- Spreads the load of one leg of a gas column onto the machine's base and takes the holding-down bolts. A ninth one carries a lighter cooler post.
- Datum: centre of the foot, x along the beam below.
- Above: a 100 x 50 channel leg, centred and turned 45°, to the left at some corners and to the right at others; or a 50 mm square post. Either is welded on.
- Below: a 6 mm floor over a beam 150 wide, with M16 threads at (75, 45) and (-75, -45).
- A filled column weighs about 1.7 tonnes and stands on four legs.
- A socket must reach the 24 mm bolt heads.
- 180 a year, indoors, dry.

Each leg brings 1,700 x 9.81 / 4 = 4.2 kN. Over a 200 x 150 plate that is only 0.14 MPa, so the bolts and the leg's two directions set the size, not bearing pressure.

The 150 mm depth uses the beam's full width. The 200 mm length leaves 25 mm from each bolt's centre to the end. When the leg points along the bolts' diagonal, its edge ends 50 mm from the centre and the bolt sits at 85 mm, which leaves 35 mm for head and socket. Turned the other way it has more. One pattern therefore serves every corner.

It is 15 mm 304 plate, laser cut with its two 18 mm holes, which give an M16 bolt 1 mm all round. That alone doesn't cover welding error: two feet 880 mm apart can take up 2 mm between them, but ordinary welding can miss that pitch by 2 mm on the column and by 2 mm more on the base, whose beams are welded in. So bolt the feet to the base first and tack the legs to them there; the 1 mm is then left for what the final welds pull. The corners are rounded to 5 mm. Nothing needs machining.

The model, in FreeCAD:

```python
"""Column foot."""

import FreeCAD as App
import Part
from FreeCAD import Vector

FOOT, FOOT_BOLT = (200, 150, 15), (75, 45)


def pair(x, y=0):
    return [(-x, -y), (x, y)]


def slab(w, h, z0, z1, r=0):
    body = Part.makeBox(w, h, z1 - z0, Vector(-w / 2, -h / 2, z0))
    if r:
        mid = (z0 + z1) / 2
        corners = [e for e in body.Edges if abs(e.CenterOfMass.z - mid) < 1e-6]
        body = body.makeFillet(r, corners)
    return body


def rod(d, z0, z1, x=0, y=0):
    return Part.makeCylinder(d / 2, z1 - z0, Vector(x, y, z0))


def drill(body, holes, z0, z1):
    """holes: (diameter, places) for each size."""
    for d, spots in holes:
        for x, y in spots:
            body = body.cut(rod(d, z0, z1, x, y))
    return body


def plate(w, h, t, holes=(), r=0):
    return drill(slab(w, h, 0, t, r), holes, 0, t)


result = plate(*FOOT, [(18, pair(*FOOT_BOLT))], 5)
Part.show(result)
```
